- Lets the operator see the wire and feed rolls without opening the feeder's side door.
- Datum: axis of the door's latch knob; x forward, z up.
- Door: flat steel, 1.5 mm thick. Its opening is 134 × 62 mm with 10 mm corners, centred at (−8, 41), less a disc of 21 mm radius round the knob.
- The pane lies on the door's inner face.
- The latch has a nut on that face, 22 mm across flats and 4 mm thick.
- The latch's tongue sweeps past 10 mm behind the inner face.
- Indoor, with dust and stray spatter on the outside; the door gets slammed.
- 300 a year.

The pane only has to be clear, flat and shut tight. Acrylic sheet of 2 mm is laser-cut in one pass and comes out with clean edges. Polycarbonate would take knocks better, but it chars under the laser.

It overlaps the door's opening by 4 mm all round, and that band is glued. There are no screw holes to crack from, and nothing stands out on the operator's side.

The outline follows the opening: 142 × 70 mm with 14 mm corners, and a bite of 17 mm radius round the knob. The latch nut's corners reach 12.7 mm, so 4.3 mm stay free for the nut. The two points beside the bite are rounded to 3 mm, since a sharp tip would chip when the door slams. At 2 mm thick the pane stays 8 mm clear of the tongue.

The model, in CadQuery:

```python
"""Feeder window, drawn flat: x is forward, y up, and z runs from the door's inner face into the feeder.

The knob's axis, the brief's datum, is at x = -132, y = 142.
"""

import cadquery as cq

WINDOW_X, WINDOW_Z, WINDOW_LONG, WINDOW_HIGH = -140, 183, 134, 62
KNOB_D = 32
PANE_THICK, PANE_LAP = 2, 4
KNOB_XZ = -132, 142

pane = (
    cq.Workplane("XY")
    .moveTo(WINDOW_X, WINDOW_Z)
    .rect(WINDOW_LONG + 2 * PANE_LAP, WINDOW_HIGH + 2 * PANE_LAP)
    .extrude(PANE_THICK)
    .edges("|Z")
    .fillet(10 + PANE_LAP)
)

# The window runs round the knob.
knob_clearance = (
    cq.Workplane("XY")
    .moveTo(*KNOB_XZ)
    .circle(KNOB_D / 2 + 5 - PANE_LAP)
    .extrude(PANE_THICK)
)
pane = pane.cut(knob_clearance)
pane = (
    pane.edges("|Z")
    .sort(lambda e: (e.Center() - cq.Vector(*KNOB_XZ)).Length)[:2]
    .fillet(3)
)

result = pane
```
